A pair of angular contact bearings fixes one end of a ball screw in its pedestal. We need the cap that clamps their outer rings, 120 a year.

Datum is the screw's axis and the pedestal's front face. The bearing bore is 28 mm across, and the outer rings end 1 mm below the face. The pair may be up to 0.25 mm short, and the rings must still be clamped. The inner ring is about 17 mm across, and the 16 mm screw passes through; neither may be touched.

The pedestal's face is 48 mm wide and 44 mm high. It has two M3 threads, one 17 mm right and 12 mm above the axis, the other diagonally opposite. A rubber ring, 27 mm outside, is glued to the cap's front, and a 48 mm nut flange runs up to it, so nothing may stand proud around it. The screw can push on the cap with 1,200 N.

Clamping must happen at the rings and never at the flange. A spigot 27.96 mm across reaches 1.5 mm from the flange. With the rings 1 mm down, the flange stands 0.5 mm off the pedestal. With a pair 0.25 mm short it still stands 0.25 mm off, so the screws always load the bearings.

The through bore is 21 mm, which clears the screw and the inner ring and leaves the spigot bearing on the outer ring only.

The flange is 6 mm thick and 45 x 35 mm, inside the pedestal's face. With only two diagonal screws, I round the two empty corners generously. The screw heads sit in counterbores 3.2 mm deep, just below the surface, so the nut flange cannot hit them. At 1,200 N each M3 screw carries 600 N, about 119 MPa. It is milled from 6061 in two set-ups, the spigot in the second.

The model, in FreeCAD:

```python
"""Bearing cap. Origin: on the screw's axis, at the flange's back, 0.5 mm in front of the pedestal's face; x points away from the pedestal."""

import FreeCAD as App
import Part
from FreeCAD import Vector

LEFT = Vector(-1, 0, 0)
CLEAR = {2: 2.4, 3: 3.4, 4: 4.5, 5: 5.5}
COUNTERBORE = {3: 6.1, 4: 7.8, 5: 9.5}
CAP_REACH, CAP_GAP = 1, 0.5  # a cap's spigot clamps the outer rings of a thrust pair, which may be 0.25 short; its flange never seats
PILOT_PLAY = 0.04
CAP_T = 6
THRUST_BEARING = (12, 28, 8)
DIAMOND_HOLES = ((17, 12), (-17, -12))


def boss(body, feet, way, d, length):
    return body.fuse([Part.makeCylinder(d / 2, length, p, way) for p in feet]).removeSplitter()


def drill(body, mouths, way, d, depth):
    return body.cut([Part.makeCylinder(d / 2, depth, p, way) for p in mouths])


def counterbore(body, mouths, way, m, thickness, grip):
    """A hole for a sunk cap screw that leaves grip under the head."""
    body = drill(body, mouths, way, CLEAR[m], thickness)
    return drill(body, mouths, way, COUNTERBORE[m], thickness - grip)


def diamond(thickness):
    """The cap's two-screw flange."""
    plate = Part.makeBox(thickness, 45, 35, Vector(0, -22.5, -17.5))
    plate = plate.makeFillet(19, [e for e in plate.Edges if e.CenterOfMass.y * e.CenterOfMass.z < -300])
    plate = plate.makeFillet(5.5, [e for e in plate.Edges if e.CenterOfMass.y * e.CenterOfMass.z > 300])
    return counterbore(plate, [Vector(thickness, y, z) for y, z in DIAMOND_HOLES], LEFT, 3, thickness, thickness - 3.2)


def make_bearing_cap():
    p = diamond(CAP_T)
    p = boss(p, [Vector(0, 0, 0)], LEFT, THRUST_BEARING[1] - PILOT_PLAY, CAP_GAP + CAP_REACH)
    return drill(p, [Vector(CAP_T, 0, 0)], LEFT, 21, CAP_T + CAP_GAP + CAP_REACH)


result = make_bearing_cap()
Part.show(result)
```
